A drone carries a loudspeaker under its tray. Please design the housing round the driver, between the horn below and the lid above; 150 a year.

Datum is the horn's top face, on the speaker's axis. The driver stands there, 58 mm in diameter and 44 mm high, inside a locating ring of 61.4 mm outside diameter and 2 mm height. The horn's deck is 3 mm thick. Four 2.9 x 13 mm tapping screws come up through it on a 35 mm radius, at 45° to the axes.

The lid's underside is at 76 mm. It is 2 mm thick and held by four of the same screws from above, on a 50 mm radius at 45°. A 4 mm lead with a fitted plug comes in from +y, just under the lid.

Driver and horn hang from this housing: under 0.6 kg, five times that in a hard landing. Sun and showers.

At 150 a year a hollow shell with bosses inside and out does not justify a mould, so it is powder-printed in PA12, then painted against sun. Walls are 2 mm. It is open at both ends, so loose powder falls out.

An 80 mm neck clears the locating ring and leaves room for the lower screws. At 12 to 24 mm height it widens to a 95 mm barrel. Four raised panels, 48 mm wide, stand on the barrel.

The lower screws enter bosses inside the neck, the upper ones ears outside the barrel. Both are 12 mm deep with a 2.4 mm pilot, so the screws go in 10 to 11 mm; less their points, about 8 mm of full thread holds. The hard landing's 30 N is under 8 N a screw. The bosses end in flat ledges, which the powder supports during printing.

The lead lies in a 4.4 mm notch that is open at the top, so it goes in with its plug on and the lid closes it.

The model, in CadQuery:

```python
"""Speaker case."""

import math
import cadquery as cq


def ring_of(radius, angles):
    return [(radius * math.cos(math.radians(a)), radius * math.sin(math.radians(a))) for a in angles]


CORNERS = range(45, 360, 90)
SPEAKER_WALL = 2
SPEAKER_DRAFT = 1
CASE_D, CASE_H, NECK_D, NECK_H, CASE_SHOULDER, PANEL_W, PANEL_R, PANEL_Z, PANEL_CORNER = 95, 76, 80, 12, 24, 48, 49.5, 26, 5
TAPPING_PILOT, PILOT_TAPER, TAPPING_GRIP, SPEAKER_BOSS_D, HORN_SCREW_R, LID_SCREW_R = 2.4, 0.06, 12, 6, 35, 50
HORN_SCREWS, LID_SCREWS = ring_of(HORN_SCREW_R, CORNERS), ring_of(LID_SCREW_R, CORNERS)
LEAD_NOTCH_W = 4.4
LEAD_NOTCH_Z = CASE_H - 3.2


def revolved(points):
    """A profile of (r, z) points, revolved about z."""
    return cq.Workplane("XZ").polyline(points).close().revolve(360, (0, 0), (0, 1))


def drafted(radius, z0, z1, draft=SPEAKER_DRAFT):
    """A ring of slots at z0, extruded to z1 and narrowing on its way."""
    return (
        cq.Workplane(cq.Plane((0, 0, z0), (1, 0, 0), (0, 0, z1 - z0)))
        .polarArray(radius, 45, 360, len(CORNERS))
        .slot2D(6 + SPEAKER_BOSS_D, SPEAKER_BOSS_D)
        .extrude(abs(z1 - z0), taper=draft)
    )


def case_bulk(inset):
    """What lies inside the case's skin, or inset from it: neck, shoulder, barrel and four raised panels with bevelled feet."""
    neck, wide, panel, knee, low = NECK_D / 2 - inset, CASE_D / 2 - inset, PANEL_R - inset, 0.3 * inset, PANEL_Z + 0.4 * inset
    front = (
        cq.Workplane("XY")
        .box(PANEL_W - 2 * inset, 2 * CASE_D, CASE_H, centered=(True, True, False))
        .edges("|Y and <Z")
        .chamfer(PANEL_CORNER)
        .translate((0, 0, low))
    )
    fronts = front.union(front.rotate((0, 0, 0), (0, 0, 1), 90))
    panels = revolved([(0, low), (wide - 1, low), (panel, low + panel - wide + 1), (panel, CASE_H), (0, CASE_H)]).intersect(fronts)
    barrel = revolved([(0, 0), (neck, 0), (neck, NECK_H + knee), (wide, CASE_SHOULDER + knee), (wide, CASE_H), (0, CASE_H)])
    return barrel.union(panels)


def case_outside():
    ears = drafted(LID_SCREW_R - 3, CASE_H, CASE_H - TAPPING_GRIP)
    return case_bulk(0).union(ears)


def case_room():
    bosses = drafted(HORN_SCREW_R + 3, 0, TAPPING_GRIP)
    pilot = cq.Solid.makeCone(TAPPING_PILOT / 2 - PILOT_TAPER, TAPPING_PILOT / 2 + PILOT_TAPER, TAPPING_GRIP)
    pilots = (
        cq.Workplane("XY")
        .pushPoints([(*p, 0) for p in HORN_SCREWS] + [(*p, CASE_H - TAPPING_GRIP) for p in LID_SCREWS])
        .eachpoint(lambda loc: pilot.moved(loc), True)
    )
    return case_bulk(SPEAKER_WALL).cut(bosses).union(pilots)


# the lead's notch
notch = (
    cq.Workplane("XZ", origin=(0, PANEL_R, CASE_H))
    .slot2D(2 * (CASE_H - LEAD_NOTCH_Z) + LEAD_NOTCH_W, LEAD_NOTCH_W, 90)
    .extrude(2 * SPEAKER_WALL, both=True)
)

result = case_outside().cut(case_room()).cut(notch)
```
